The patient's healthy left hand leads the exercise by closing, and wears a light glove with a switch in its palm. I need the palm half of that glove. The back half meets it edge to edge in the hand's middle plane.

Measure from the cuff, along the hand's centre line. The palm is up to 88 mm wide and the finger roots begin at about 96 mm. The fingers are 22.5 mm apart and up to 64 mm round. The thumb leaves the side at about 49 mm, turned 64 degrees outward, and is up to 72 mm round. A flat switch, 52 x 20 x 3 mm, is fixed across the palm at 72 mm under a sewn cover, and an 8 mm edging goes round the cuff. The glove should stay put while the fingers close and leave their tips bare. Yearly number: 30,000.

A closing hand needs cloth that gives, so this half is stretch jersey, 1.5 mm thick. It has to bulge over the palm, four finger roots and the thumb, so I stretch it over a heated pad and trim it to the hand's middle plane. The back half then joins it edge to edge without a seam allowance inside.

The palm is 92 mm wide outside, 89 mm inside. Four short stubs run 16 mm past the palm's 96 mm. That keeps the glove from turning and leaves the fingertips bare. Each stub is an oval of 21.5 x 26.5 mm outside, about 66 mm round inside, with 1 mm between neighbours at the 22.5 mm spacing.

The thumb is a tube of 27 mm, 75 mm round inside, set at 64 degrees and cut off 72 mm from the centre line. The area at 72 mm from the cuff is left plain, so the switch lies flat across the palm.

CAD program (CadQuery, mm):

```python
"""Mirror glove palm."""

import math

import cadquery as cq

CLOTH = 1.5
SENSOR_T, SENSOR_PALM, STUB, STUB_PITCH, STUB_L, SENSOR_THUMB = 1.5, (92, 96, 30), (21.5, 26.5), 22.5, 16, (27, 42, 64, 72)  # inside: 66 round a finger, 75 round the thumb, 211 round the palm
THUMB_ROOT = 14  # its axis starts so far inside the palm's edge


def stretched(pad, start, stop, thick=CLOTH):
    """Cloth over a pad, trimmed at the seam (z = 0) and at both ends along x."""
    trim = cq.Workplane(origin=(start, 0, 0)).box(stop - start, 300, 100, centered=(False, True, False))
    return pad(0).cut(pad(thick)).intersect(trim)


def sensor_pad(inset, hand=1):
    wide, long, high = SENSOR_PALM
    thumb_d, thumb_x, thumb_turn, _ = SENSOR_THUMB
    palm = (
        cq.Workplane(origin=(long / 2 - 10, 0, 0))
        .box(long + 20 - 2 * inset, wide - 2 * inset, high - 2 * inset)
        .edges()
        .fillet(high / 2 - 1 - inset)
    )
    stubs = (
        cq.Workplane("YZ", origin=(long - 18, 0, 0))
        .rarray(STUB_PITCH, 1, 4, 1)
        .ellipse(STUB[0] / 2 - inset, STUB[1] / 2 - inset)
        .extrude(STUB_L + 22)
    )
    turn = math.radians(hand * thumb_turn)
    thumb_root = cq.Plane(
        origin=(thumb_x, hand * (wide / 2 - THUMB_ROOT), 0),
        xDir=(0, 0, -1),
        normal=(math.cos(turn), math.sin(turn), 0),
    )
    thumb = cq.Workplane(thumb_root).circle(thumb_d / 2 - inset).extrude(66)
    return palm.union(stubs).union(thumb)


hand = 1

result = stretched(
    lambda inset: sensor_pad(inset, hand), 0, SENSOR_PALM[1] + STUB_L, SENSOR_T
).intersect(cq.Workplane().box(400, 2 * SENSOR_THUMB[3], 100))
```
